A regulator's knob must be lifted 3 mm before it turns, and this part, pushed 8 mm out of the knob's side, has to prevent that lift and take a padlock with a 4 mm shackle. It runs in a tunnel 12.6 mm wide and 5 mm high at its mouths, 0.3 mm less in the middle, straight across a knob of about 15.8 mm outside radius there; on the tunnel's centre stands a Ø8 screw with a Ø6.4 groove, which reaches from 0.25 mm below the tunnel's floor to 2.75 mm above it while the knob is down, and one side wall has a window 1.7 mm wide, 7.4 mm from the screw's axis toward the padlock's end. It must stay in or out by itself, is worked by oily fingers at 0 to 45 °C, and 20,000 are needed a year.

The lock works through a keyhole. With the slide in, the screw stands in a Ø8.4 opening and the knob lifts freely. Pushed out 8 mm, a slot 6.6 mm wide enters the screw's groove, and the Ø8 shank above overlaps it by 0.7 mm on each side. The knob then lifts under 1 mm, too little to free it. With the knob raised, the shank blocks the slot, so the slide can't be pushed out by mistake.

Only the lowest 2 mm carry this narrow slot, to fit the groove. Above, the slot is 8.4 mm wide to clear the shank.

The padlock's eye is Ø4.2. Pushed out, its inner edge stands 16.2 mm from the axis, just outside the knob. Pushed in, the rounded rear end at 14.7 mm radius lies inside it. With both ends like that, fingers couldn't work the slide out: they can't follow it into a tunnel 5 mm high, and would find nothing to pull at the padlock's end. That end is therefore 3 mm longer and stands about 2 mm out of the knob, with a groove for a fingernail, 8 mm long, 1 mm wide and 0.8 mm deep, in its top out there. The groove stops short of the slide's edges, where it would break out through the rounded end. With 4 mm, the regulator's M36x1.5 panel nut would no longer pass over the knob: its bore is 34.4 mm, and knob and slide would measure 15.8 + 18.7 = 34.5 mm across, instead of 33.5 mm.

A slit frees a catch 0.9 mm thick along one edge. Its nose drops into the tunnel's window, or springs out just outside the knob's wall. With its tip at 0.65 mm, the rounded nose would stand only 0.56 mm proud, and the slide can shift aside by about as much in the tunnel's mouth (12.6 - 12 = 0.6 mm), so the nose would slip back in unbent. Its tip is therefore at 0.95 mm; rounded, it stands 0.77 mm proud and has to bend by about 0.2 mm to pass. Acetal suits that bending, and the part leaves a plain two-part mould.

The part in build123d (millimetres):

```python
"""Lock slide. Pushed out, its keyhole grips the screw's groove, so that the knob can't be pulled; a padlock in its eye keeps it out."""

from build123d import *

KNOB_D = 32.5
SLIDE_R = 14.7
SLIDE_GRIP = 3  # the padlock's end is so much longer, to stand out of the knob
SLIDE_W, SLIDE_H, SLIDE_WEB, SLIDE_OUT, CATCH_Y, CATCH_ROOT, LOCK_GROOVE = 12, 4.5, 2, 8, -7.4, -12.6, 6.4
SCREW_D = 8
CUT = Mode.SUBTRACT


def rounded(outline):
    """A face from corners (u, v), or (u, v, corner radius)."""
    with BuildSketch() as section:
        Polygon(*[p[:2] for p in outline], align=None)
        for p in outline:
            if len(p) == 3:
                fillet(section.vertices().sort_by_distance(p[:2])[0], p[2])
    return section.sketch


w = SLIDE_W / 2
with BuildPart() as slide:
    with BuildSketch():
        with Locations((0, -SLIDE_GRIP / 2)):
            SlotCenterToCenter(SLIDE_GRIP, 2 * SLIDE_R, rotation=90)
        Rectangle(SLIDE_W, 2 * KNOB_D, mode=Mode.INTERSECT)
        with Locations((0, -10.3)):  # for a shackle up to 4 thick
            Circle(2.1, mode=CUT)
        with Locations((0, 0.4)):
            SlotCenterToCenter(0.8, SCREW_D + 0.4, rotation=90, mode=CUT)
        with Locations((0, SLIDE_OUT / 2)):
            SlotCenterToCenter(SLIDE_OUT, LOCK_GROOVE + 0.2, rotation=90, mode=CUT)
        slit = [(w - 1.9, CATCH_ROOT), (w - 0.9, CATCH_ROOT), (w - 0.9, CATCH_Y + 0.9), (w, CATCH_Y + 0.9), (w, CATCH_Y + 1.9), (w - 1.9, CATCH_Y + 1.9)]
        add(rounded(slit), mode=CUT)  # frees a sprung catch, which holds it in and out
        add(rounded([(w - 0.5, CATCH_Y - 0.9), (w, CATCH_Y - 0.9), (w + 0.95, CATCH_Y, 0.4), (w, CATCH_Y + 0.9), (w - 0.5, CATCH_Y + 0.9)]))
    extrude(amount=SLIDE_H, taper=0.5)
    with BuildSketch(Plane.XY.offset(SLIDE_WEB)):  # room for the screw above its groove
        with Locations((0, SLIDE_OUT / 2)):
            SlotCenterToCenter(SLIDE_OUT, SCREW_D + 0.4, rotation=90)
    extrude(amount=SLIDE_H, mode=CUT)
    with BuildSketch(Plane.XY.offset(SLIDE_H - 0.8)):  # groove for a fingernail, just outside the knob
        with Locations((0, 1.4 - SLIDE_R - SLIDE_GRIP)):
            SlotOverall(8, 1)
    extrude(amount=1, mode=CUT)

result = slide.part
```
